- Closes the back of a wheel motor and centres the motor in the swing arm that carries it.
- Datum: the motor's axis and the arm's outboard face; outboard is positive, in mm.
- Arm: steel plate from 0 to -10 with rolled tolerance, bore 76.
- Motor housing: ends at +5, bore 76, 104 across.
- Rear cover: clamps the arm's other face outside a 70 bore. Six M5 screws on a 91 circle run through cover, arm and this part into the housing.
- Rotor bearing: 12 × 28 × 8, from -2 to +6, free to float endwise. The shaft behind it is 10 thick.
- Brake: 52 across, face at -10, three M3 screws on a 44 circle, 2 N m.
- Three 2 mm motor leads pass 29.5 from the axis.
- Loads: 90 N m about the axis; 650 N at the tyre, 82 outboard.
- 800 a year.

The bearing, housing and arm must share one axis, so the bearing seat and the motor's pilot are turned in one chucking. 6061 is light and strong enough: the screws see 90 / (6 × 0.0455) = 330 N each from torque.

A 5 mm flange, 104 mm across, lies between housing and arm. A 3 mm spigot enters the housing, and a 9 mm one enters the arm. The second ends 1 mm short of the arm's nominal face, so the cover always grips the plate, even when it is rolled thin. Only a 68 mm boss reaches the brake's plane, and it fits inside the cover's 70 mm bore.

The 28 mm bearing seat is 0.3 mm deeper than the bearing needs, which lets the shaft grow with heat. Behind it a 22 mm hole clears the shaft. One 6 mm hole passes the leads, and three blind M3 threads hold the brake.

The part in FreeCAD (millimetres):

```python
"""End shield. Holds the rotor's rear bearing and the brake, and pilots the motor in the arm.

z points outboard along the motor's axis. The arm's outboard face, the brief's zero, is at z = -82 here."""

import FreeCAD as App
import Part
from FreeCAD import Vector
from math import cos, hypot, radians, sin

PITCH = {3: 0.5, 4: 0.7, 5: 0.8, 6: 1, 8: 1.25, 12: 1.75}
CLEAR = {3: 3.4, 4: 4.5, 5: 5.5, 6: 6.6, 8: 9}
ARM_V = -87
ARM_T = 10
ARM_R = 52
TUBE_END, TUBE_FLANGE_R, MOTOR_SCREW_R = -77, ARM_R, 45.5
STATOR = (46, 76, -70, -22)  # bore, outside, from, to
SMALL_BEARING, SMALL_BEARING_V = (12, 28, 8), (-84, -16)  # 6001
ARM_IN, ARM_OUT = ARM_V - ARM_T / 2, ARM_V + ARM_T / 2
BRAKE_SCREW_R = 22
LEAD_HOLE = (29.5, 6)
BRAKE_FACE_R, SHIELD_RELIEF = 34, 1  # the shield's pilot ends short of the arm's face, so that the motor's cover clamps the arm


def polar(r, angles):
    return [(r * cos(radians(a)), r * sin(radians(a))) for a in angles]


def circle(r, count, start=0):
    return polar(r, [start + 360 * k / count for k in range(count)])


def chamfered(points):
    """A turned contour (r, z) in which a third number is the chamfer at that corner."""
    out = []
    for k, (r, z, *c) in enumerate(points):
        if not c:
            out.append((r, z))
            continue
        for other in (points[k - 1], points[(k + 1) % len(points)]):
            length = hypot(other[0] - r, other[1] - z)
            out.append((r + (other[0] - r) * c[0] / length, z + (other[1] - z) * c[0] / length))
    return out


def turned(points):
    """The solid that a contour (r, z) sweeps around the z axis."""
    corners = [Vector(r, 0, z) for r, z in chamfered(points)]
    face = Part.Face(Part.makePolygon(corners + corners[:1]))
    return face.revolve(Vector(0, 0, 0), Vector(0, 0, 1), 360)


def drilled(d, depth, thread, thread_depth):
    """What a drill, and a tap after it, take out below z = 0."""
    return turned([(0, 0), (thread / 2, 0), (thread / 2, -thread_depth), (d / 2, -thread_depth),
                   (d / 2, -depth), (0, -depth - 0.3 * d)])


def tapped(d, depth):
    """A blind thread, drilled three pitches deeper."""
    return drilled(d - PITCH[d], depth + 3 * PITCH[d], d, depth)


def under(points, z):
    """Places on a face that looks down."""
    return [App.Placement(Vector(x, y, z), App.Rotation(Vector(1, 0, 0), 180)) for x, y in points]


MOTOR_HOLES = circle(MOTOR_SCREW_R, 6)
SEAT_R = SMALL_BEARING[1] / 2
PILOT_R = STATOR[1] / 2 - 0.02
SHIELD_PROFILE = [(11, ARM_IN), (BRAKE_FACE_R, ARM_IN), (BRAKE_FACE_R, ARM_IN + SHIELD_RELIEF), (PILOT_R, ARM_IN + SHIELD_RELIEF, 0.8), (PILOT_R, ARM_OUT),
                  (TUBE_FLANGE_R, ARM_OUT, 0.5), (TUBE_FLANGE_R, TUBE_END, 0.5), (PILOT_R, TUBE_END),
                  (PILOT_R, TUBE_END + 3, 0.5), (SEAT_R, TUBE_END + 3, 0.5), (SEAT_R, SMALL_BEARING_V[0] - 0.3), (11, SMALL_BEARING_V[0] - 0.3)]
BRAKE_HOLES = circle(BRAKE_SCREW_R, 3, 30)

shield = turned(SHIELD_PROFILE)
holes = [Part.makeCylinder(CLEAR[5] / 2, 40, Vector(x, y, ARM_V - 20)) for x, y in MOTOR_HOLES]
holes.append(Part.makeCylinder(LEAD_HOLE[1] / 2, 40, Vector(0, LEAD_HOLE[0], ARM_V - 20)))
holes += [tapped(3, 7).transformed(place.toMatrix()) for place in under(BRAKE_HOLES, ARM_IN)]

result = shield.cut(holes)
Part.show(result)
```
